A thumb presses this piece to unlock a quick release pin, and its height above the knob's rim shows whether the pin has locked. Taking the shoulder of the 3.5 mm spindle that it drives as zero, it must stay for good on the spindle's stub, 2.48 mm in diameter and 3.8 mm long with a 2.1 mm groove from 1.0 to 2.2 mm; a spring of 4.8 mm inside and 6 mm outside diameter pushes up on it at 5.5 mm with 5.8 to 9.4 N; the knob has a 6.3 mm chamber ending in a stop at 6.5 mm, then a 5.5 mm hole, and its rim is at 8.7 mm, round a thumb dish 13 mm wide that falls 1 mm to the hole. It goes in through a thread with a 6.3 mm core, travels 2.5 mm down until it lands on a flat face with a 3.6 mm bore, and is used wet and unoiled, 20,000 a year.

The piece needs to resist rain and to be soft enough to squeeze into the stub's groove, so it is 304, turned and reamed from bar and passivated.

A 2.5 mm blind seat, 5 mm deep, takes the 3.8 mm stub without bottoming, so the skirt bears on the spindle's shoulder. The skirt is 4.5 mm outside, which leaves a 1 mm wall to swage into the groove and also guides the spring from inside. Its end lands on the flat face at full travel, so a hard push goes there and not into the spring.

The flange is 6.1 mm across and 1 mm thick. It passes the thread, seats the spring below, and catches 0.3 mm all round on the knob's stop above.

The 5.3 mm stem runs in the 5.5 mm hole. Its domed crown reaches 10.9 mm: 2.2 mm above the rim when locked and 0.3 mm below it when pressed.

The model, in CadQuery:

```python
"""Button, as swaged onto the spindle's stub; set swaged to False for the part as turned."""

from math import asin, cos, radians, sin, tan
import cadquery as cq

KNOB_Z = 30.2  # the shoulder that the knob is screwed against; gives a grip of 25.0 to 25.5
STUD_L = 7
SHANK_L = KNOB_Z + STUD_L
EDGE = 0.2
KNOB_H = 18.2
CHAMBER_H = 16
STROKE = 2.5
BUTTON_D, BUTTON_PROUD, DOME_H = 5.3, 2.2, 0.9
FLANGE_D, FLANGE_H = 6.1, 1  # passes through the knob's thread
SKIRT_D = 4.5
SEAT_D, SEAT_DEPTH = 2.5, 5  # reamed H7
DRILL_POINT = 118
BUTTON_Z = SHANK_L + STROKE
BUTTON_H = KNOB_Z + KNOB_H + BUTTON_PROUD - BUTTON_Z
SKIRT_H = KNOB_Z + CHAMBER_H - FLANGE_H - BUTTON_Z
SWAGE_Z, SWAGE_W, SWAGE_D = 1, 1.2, 2.1  # the stub's groove, which the skirt is swaged into
SWAGE_DENT = 0.1
swaged = True

r, skirt, flange, seat = BUTTON_D / 2, SKIRT_D / 2, FLANGE_D / 2, SEAT_D / 2
point = seat / tan(radians(DRILL_POINT / 2))
dome_r = (r**2 + DOME_H**2) / (2 * DOME_H)
dome_mid = asin(r / dome_r) / 2  # angle from the axis to the middle of the dome's arc

button = (
    cq.Workplane("XZ")
    .polyline([
        (0, SEAT_DEPTH + point), (seat, SEAT_DEPTH), (seat, EDGE), (seat + EDGE, 0),
        (skirt - EDGE, 0), (skirt, EDGE), (skirt, SKIRT_H), (flange, SKIRT_H), (flange, SKIRT_H + FLANGE_H),
        (r, SKIRT_H + FLANGE_H), (r, BUTTON_H - DOME_H),
    ])
    .threePointArc(
        (dome_r * sin(dome_mid), BUTTON_H - dome_r + dome_r * cos(dome_mid)),
        (0, BUTTON_H),
    )
    .close()
    .revolve(360, (0, 0, 0), (0, 1, 0))
)
if swaged:
    swage = cq.Workplane("XY", origin=(0, 0, SWAGE_Z))
    button = (
        button
        .union(swage.circle(seat).circle(SWAGE_D / 2).extrude(SWAGE_W))
        .cut(swage.circle(flange).circle(skirt - SWAGE_DENT).extrude(SWAGE_W))
    )

result = button
```
